We need the body of a servo motor, 3,000 a year. It holds and cools the stator. Depths run from its front face; positions are (across, up) from the axis, seen from the front.

- Stator: 78.10 to 78.19 diameter, depth 27 to 55, 3.78 N m, must stay tight at 100 °C.
- Front flange: 77.97 spigot, 6 long, with O-ring. M4 screws at (-24, 38) and each quarter turn, reaching in 10.5; 3 mm dowel at (17, 38.7).
- Rear shield: 77.97 rim, seated at depth 99. M3 screws on radius 34.8 at 45°, 135°, 225° and 315°, reaching in 9; 3 mm dowel at 270°. It passes on 4.5 N m.
- Brake: 62 diameter, depth 69 to 99.
- Transition, at the rear face, depth 110: M4 screws at (37, -23.3) and each quarter turn, reaching in 6; 3 mm dowel at (-16.5, 38.7).

Stay within the flange's 89.4 mm square. It is hosed down.

The section is constant apart from its bores, so 6063-T6 is extruded, sawn to 110 mm and bored from both ends. There is no draft to spoil a wall that is only 3 mm at the stator.

The bore is 78.00 to 78.02, which leaves at least 0.08 mm of interference. Aluminium outgrows steel by 0.07 mm over 80 K, so 0.01 mm remains, which still grips with some 20 N m. At 0.19 mm the hoop stress would be 0.19 / 78 × 70,000 = 170 MPa if the stator did not yield. That is near the alloy's limit, and a first batch should be measured.

The section is thicker where screws need it. The flat top and belly and the side ribs share the M4 threads, 12 deep in front and 8 deep at the rear. Five ribs inside carry the shield's screws and dowel. They are bored away ahead of depth 82, and their crests, at radius 31.5, clear the brake by 0.5 mm.

The part in CadQuery (millimetres):

```python
"""Motor housing. Its front face is at z = 0, and depths run toward -z; the X_ stations count from the flange's mounting face, 10 mm ahead of it."""

from math import cos, hypot, radians, sin, sqrt, tan
import cadquery as cq

FLANGE_T = 10
HOUSING_L = 110
X_HOUSING = -FLANGE_T
X_TRANSITION = X_HOUSING - HOUSING_L
PITCH = {2.5: 0.45, 3: 0.5, 4: 0.7, 5: 0.8, 8: 0.75}
DOWEL_D = 3
DOWEL_TIGHT = 2.98
DOWEL_DEPTH = 4.5
LEAD_IN = 0.5
FRONT_SCREW = (-24, 38)  # one of four, a quarter turn apart
FRONT_DOWEL = (17, 38.7)
BORE_D = 78
TUBE_R, TUBE_BORE = 42, 75  # bore as extruded
BACK_HALF, BACK_R = 28.5, 4  # the flat back and belly
RIB_HALF, RIB_TIP = 27.5, 44.2  # the ribbed sides
FLUTE_FROM, FLUTE_TO = 9.5, 19
EDGE_R = 0.8
REAR_SCREW = (37, -23.3)  # one of four, a quarter turn apart
REAR_DOWEL = (-16.5, 38.7)
HOUSING_FRONT_TAP, HOUSING_REAR_TAP = 12, 8
INNER_RIB_R, INNER_RIB_W, X_INNER_RIBS = 34.8, 6.6, -92  # they take the shield's screws and dowel, and are bored away ahead of this
SHIELD_SCREW_TURNS, SHIELD_DOWEL_TURN, SHIELD_TAP = (45, 135, 225, 315), 270, 10
SHEETS = 80
SHEET_T = 0.35
STACK_L = SHEETS * SHEET_T
X_STACK = -37  # its front face
X_STACK_END = X_STACK - STACK_L
X_SHIELD = -109


def pinwheel(u, v):
    """A place and its three fellows, a quarter turn apart."""
    return [(u, v), (-v, u), (-u, -v), (v, -u)]


def polar(r, angle):
    return r * cos(radians(angle)), r * sin(radians(angle))


def turned(profile):
    """Revolves a profile of (r, z) about z."""
    return cq.Workplane("XZ").polyline(profile).close().revolve(360, (0, 0), (0, 1))


def drill_point(d):
    return d / 2 / tan(radians(59))


def tap_drill(d, depth):
    """Diameter and depth of the hole for a thread of that depth."""
    return d - PITCH[d], depth + 2 * PITCH[d]


def cut_at(body, places, profile, face, way):
    """Sinks a turned hole of that (r, depth) profile at each place on the face at that z; way is 1 toward +z, -1 toward -z."""
    hole = turned([(r, face + way * depth) for r, depth in profile])
    for u, v in places:
        body = body.cut(hole.translate((u, v, 0)))
    return body


def tapped(body, places, d, depth, face, way):
    core, deep = tap_drill(d, depth)
    return cut_at(body, places, [(0, 0), (d / 2, 0), (d / 2, depth), (core / 2, depth), (core / 2, deep), (0, deep + drill_point(core))], face, way)


def reamed(body, places, d, face, way):
    """A dowel's hole, with its lead-in and the pilot drill's end."""
    pilot, deep = DOWEL_D - 0.2, DOWEL_DEPTH + 0.6
    return cut_at(body, places, [(0, 0), (d / 2 + 0.3, 0), (d / 2, 0.3), (d / 2, DOWEL_DEPTH), (pilot / 2, DOWEL_DEPTH), (pilot / 2, deep), (0, deep + drill_point(pilot))], face, way)


def housing_body():
    """A tube with a flat back and belly, and three ribs on each side."""
    clip = cq.Workplane("XY").rect(3 * TUBE_R, 2 * sqrt(TUBE_R ** 2 - BACK_HALF ** 2) + 2).extrude(-HOUSING_L)
    tube = cq.Workplane("XY").circle(TUBE_R).extrude(-HOUSING_L).intersect(clip)
    back = cq.Workplane("XY").rect(2 * BACK_HALF, 2 * TUBE_R).extrude(-HOUSING_L).edges("|Z").fillet(BACK_R)
    ribs = (
        cq.Workplane("XY")
        .rect(2 * RIB_TIP, 2 * FLUTE_FROM)
        .pushPoints([(0, side * (FLUTE_TO + RIB_HALF) / 2) for side in (-1, 1)])
        .rect(2 * RIB_TIP, RIB_HALF - FLUTE_TO)
        .extrude(-HOUSING_L)
    )
    return (
        tube.union(back)
        .union(ribs)
        .edges("|Z")
        .filter(lambda e: 1 < abs(e.Center().y) < TUBE_R - BACK_R - 1)
        .fillet(EDGE_R)
    )


SHIELD_SCREWS = [polar(INNER_RIB_R, turn) for turn in SHIELD_SCREW_TURNS]
SHIELD_DOWEL = polar(INNER_RIB_R, SHIELD_DOWEL_TURN)


def add_inner_ribs(body, z):
    """Five ribs in the bore, from the shield's shoulder at z forward; their outer ends are sunk in the wall."""
    rib = (
        cq.Workplane("XY", origin=(INNER_RIB_R + 1.5, 0, z))
        .slot2D(3 + INNER_RIB_W, INNER_RIB_W)
        .extrude(X_INNER_RIBS - X_SHIELD)
    )
    for turn in (*SHIELD_SCREW_TURNS, SHIELD_DOWEL_TURN):
        body = body.union(rib.rotate((0, 0, 0), (0, 0, 1), turn))
    return (
        body.edges("|Z")
        .filter(lambda e: abs(e.Center().y) > 1 and abs(hypot(e.Center().x, e.Center().y) - TUBE_BORE / 2) < 0.01)
        .fillet(1)
    )


def housing_bore(face, depth, inner):
    """The profile of a bored end, from its mouth inward; depth is signed."""
    way = 1 if depth > 0 else -1
    return [(BORE_D / 2 + LEAD_IN, face), (BORE_D / 2, face + way * 2 * LEAD_IN), (BORE_D / 2, face + depth), (inner, face + depth)]


STATOR_SEAT = housing_bore(0, X_STACK_END - X_HOUSING, TUBE_BORE / 2)
SHIELD_SEAT = housing_bore(-HOUSING_L, X_SHIELD - X_TRANSITION, TUBE_BORE / 2)

shoulder = X_SHIELD - X_HOUSING
housing = housing_body().cut(turned([(0, 0), *STATOR_SEAT, *reversed(SHIELD_SEAT), (0, -HOUSING_L)]))
housing = add_inner_ribs(housing, shoulder)
housing = tapped(housing, pinwheel(*FRONT_SCREW), 4, HOUSING_FRONT_TAP, 0, -1)
housing = tapped(housing, pinwheel(*REAR_SCREW), 4, HOUSING_REAR_TAP, -HOUSING_L, 1)
housing = tapped(housing, SHIELD_SCREWS, 3, SHIELD_TAP, shoulder, 1)
housing = reamed(housing, [FRONT_DOWEL], DOWEL_TIGHT, 0, -1)
housing = reamed(housing, [REAR_DOWEL], DOWEL_TIGHT, -HOUSING_L, 1)
housing = reamed(housing, [SHIELD_DOWEL], DOWEL_TIGHT, shoulder, 1)

result = housing
```
